At the end of each arm of a spraying quadcopter, one piece has to hold the motor and house its speed controller. Origin: where the arm's axis (x, outward) crosses the motor's vertical axis (z).

- Arm: a 35 mm tube that ends at x = −60, with a 3.3 mm hole in its top at x = −67. The mount must come off it for repair and can't be allowed to turn.
- Motor: its foot sits at z = 17, with four M4 screws from below on a 44 mm circle, at 45° to x. Its leads pass an 11 mm grommet for a 4 mm panel at x = −35.
- Controller: 54 x 40 x 15 mm, centred at x = 6, standing 0.8 mm above a flat cover at z = −14. Above it the leads bend back and need 11 mm.
- Cover: four M3 screws from below at x = −49.4 and 37.4, y = ±23.4.

Load: 150 N upward and 5 N m about z. 1,200 a year, outdoors, rinsed.

Motor, arm and controller meet here, and their faces must stay square to one another, so the mount is milled from one block of 6061-T6 and anodised.

The body is a box of 100 x 60 x 31 mm, open below. Its 4 mm deck suits the grommet and its side walls are 2.5 mm. The bay is 27 mm deep, which leaves 11 mm over the controller. Its corners have a 22 mm radius: that lets a large cutter in, clears the controller, and leaves solid metal for the cover's four tapped holes.

The arm enters a 35.2 mm socket, 40 mm deep, with a 2.9 mm wall. A 3 mm slit along its underside lets an M4 screw through two lugs squeeze it onto the tube. An M3 screw from above enters the tube's hole, so the motor stays level even if the clamp slackens. A 22 mm passage takes the leads from the tube into the bay.

The part in build123d (millimetres):

```python
"""Motor mount."""

import math
from typing import NamedTuple
from build123d import *

UP = (Align.CENTER, Align.CENTER, Align.MIN)
G14_D = 13.16
G14_PITCH = 1.337
PITCH = {3: 0.5, 4: 0.7, 5: 0.8, 6: 1, G14_D: G14_PITCH}
CLEAR = {3: 3.4, 4: 4.5, 5: 5.5}
BELOW, ABOVE = (0, 0, -1), (0, 0, 1)
SLIT_W = 3
LEAD_IN = 0.4
TUBE_SLIP = 0.2


class Drilled(NamedTuple):
    """A hole from `at` along `along`. tap: depth of its thread (d is then the thread's size); sink: countersink across."""
    at: tuple
    along: tuple
    d: float
    depth: float
    tap: float = 0
    sink: float = 0
    blind: bool = False


def polar(r, degrees):
    return r * math.cos(math.radians(degrees)), r * math.sin(math.radians(degrees))


def pitch_circle(d, count, first=45):
    return [polar(d / 2, first + k * 360 / count) for k in range(count)]


def four(x, y):
    return [(x, y), (-x, y), (-x, -y), (x, -y)]


def from_top(spots, z, d, depth, **more):
    return [Drilled((x, y, z), BELOW, d, depth, **more) for x, y in spots]


def pinch(x, z, width):
    """An M4 screw across a slit: clear in the +y jaw, tapped in the other."""
    jaw = (width - SLIT_W) / 2
    return [Drilled((x, width / 2, z), (0, -1, 0), CLEAR[4], jaw), Drilled((x, -width / 2, z), (0, 1, 0), 4, jaw, tap=jaw)]


TUBE_D = 35
MOUNT_X, MOUNT_W, MOUNT_Z, MOUNT_CORNERS, MOUNT_WALL, MOUNT_DECK, BAY_CORNER = (-56, 44), 60, (-14, 17), (8, 12), 2.5, 4, 22
SOCKET_D, SOCKET_BORE, SOCKET_X, SOCKET_FLOOR, SOCKET_WAY, DECK_BEVEL = 41, TUBE_D + TUBE_SLIP, -100, -60, 22, 2
LUG_W, LUG_LENGTH, LUG_Z, LUG_SCREW_Z, SLIT_LENGTH, KEY_X = 20, 11, -30, -25, 26, -67
MOTOR_PCD = 44
LEAD_HOLE_R = 35
LEAD_HOLE_D = 11
COVER_EDGE = 6.6
COVER_SPOTS = [(sum(MOUNT_X) / 2 + x, y) for x, y in four((MOUNT_X[1] - MOUNT_X[0]) / 2 - COVER_EDGE, MOUNT_W / 2 - COVER_EDGE)]
DECK_HOLES = from_top(pitch_circle(MOTOR_PCD, 4), MOUNT_Z[1], CLEAR[4], MOUNT_DECK) + from_top([(-LEAD_HOLE_R, 0)], MOUNT_Z[1], LEAD_HOLE_D, MOUNT_DECK)
BAY_HOLES = [Drilled((x, y, MOUNT_Z[0]), ABOVE, 3, 9, tap=7, blind=True) for x, y in COVER_SPOTS]
KEY_HOLE = Drilled((KEY_X, 0, SOCKET_D / 2), BELOW, 3, 4, tap=4)  # its screw pegs the tube, which keeps the motor level and on the arm
LUG_HOLES = pinch(SOCKET_X + LUG_LENGTH / 2, LUG_SCREW_Z, LUG_W)


def outline(points, plane=Plane.XY):
    with BuildSketch(plane) as sketch:
        with BuildLine():
            Polyline(*points, close=True)
        make_face()
    return sketch.sketch


def half_section(points):
    """Radius and height of a turned piece, ready to revolve about Z."""
    return outline(points, Plane.XZ)


def rod(at, along, d, length, mode=Mode.ADD):
    with Locations(Plane(at, z_dir=along)):
        Cylinder(d / 2, length, align=UP, mode=mode)


def drill(holes):
    for hole in holes:
        r, core = hole.d / 2, (hole.d - PITCH.get(hole.d, 0) * bool(hole.tap)) / 2
        mouth = [(hole.sink / 2, 0), (r, hole.sink / 2 - r)] if hole.sink else [(r, 0)]
        step = [(r, hole.tap), (core, hole.tap)] if hole.blind and hole.tap else []
        point = [(core, hole.depth), (0, hole.depth + 0.6 * core)] if hole.blind else [(r, hole.depth), (0, hole.depth)]
        plane = Plane(hole.at, z_dir=hole.along)
        revolve(plane.location * half_section([(0, 0), *mouth, *step, *point]), Axis(hole.at, hole.along), mode=Mode.SUBTRACT)


def mount_sketch(inset, corners=MOUNT_CORNERS):
    with BuildSketch() as sketch:
        with Locations((sum(MOUNT_X) / 2, 0)):
            Rectangle(MOUNT_X[1] - MOUNT_X[0] - 2 * inset, MOUNT_W - 2 * inset)
        for end, radius in zip((0, -1), corners):
            fillet(sketch.vertices().group_by(Axis.X)[end], radius)
    return sketch.sketch


def socket_sketch():
    with BuildSketch(Plane.YZ.offset(SOCKET_X)) as sketch:
        Circle(SOCKET_D / 2)
        Rectangle(LUG_W, -LUG_Z, align=(Align.CENTER, Align.MAX))
        fillet(sketch.vertices().filter_by(lambda v: LUG_Z + 1 < v.Y < -1), 6.2)
    return sketch.sketch


with BuildPart() as mount:
    extrude(Pos(0, 0, MOUNT_Z[0]) * mount_sketch(0), MOUNT_Z[1] - MOUNT_Z[0])
    extrude(socket_sketch(), MOUNT_X[0] - SOCKET_X, dir=(1, 0, 0))
    with Locations((SOCKET_X + LUG_LENGTH, 0, -SOCKET_D / 2)):
        Box(-SOCKET_X, MOUNT_W, 20, align=(Align.MIN, Align.CENTER, Align.MAX), mode=Mode.SUBTRACT)
    extrude(Pos(0, 0, MOUNT_Z[0]) * mount_sketch(MOUNT_WALL, (BAY_CORNER, BAY_CORNER)), MOUNT_Z[1] - MOUNT_Z[0] - MOUNT_DECK, mode=Mode.SUBTRACT)
    revolve(outline([(SOCKET_X, 0), (SOCKET_X, SOCKET_BORE / 2 + LEAD_IN), (SOCKET_X + LEAD_IN, SOCKET_BORE / 2), (SOCKET_FLOOR, SOCKET_BORE / 2), (SOCKET_FLOOR, 0)]), Axis.X, mode=Mode.SUBTRACT)
    rod((SOCKET_FLOOR, 0, 0), (1, 0, 0), SOCKET_WAY, 12, Mode.SUBTRACT)
    with BuildSketch():
        with Locations((SOCKET_X, 0)):
            SlotOverall(2 * SLIT_LENGTH, SLIT_W)
    extrude(amount=LUG_Z, mode=Mode.SUBTRACT)
    with BuildSketch(Plane.YZ):
        with Locations((MOUNT_W / 2, MOUNT_Z[1]), (-MOUNT_W / 2, MOUNT_Z[1])):
            RegularPolygon(DECK_BEVEL, 4)
    extrude(amount=-MOUNT_X[0], both=True, mode=Mode.SUBTRACT)
    drill([*DECK_HOLES, *BAY_HOLES, KEY_HOLE, *LUG_HOLES])

result = mount.part
```
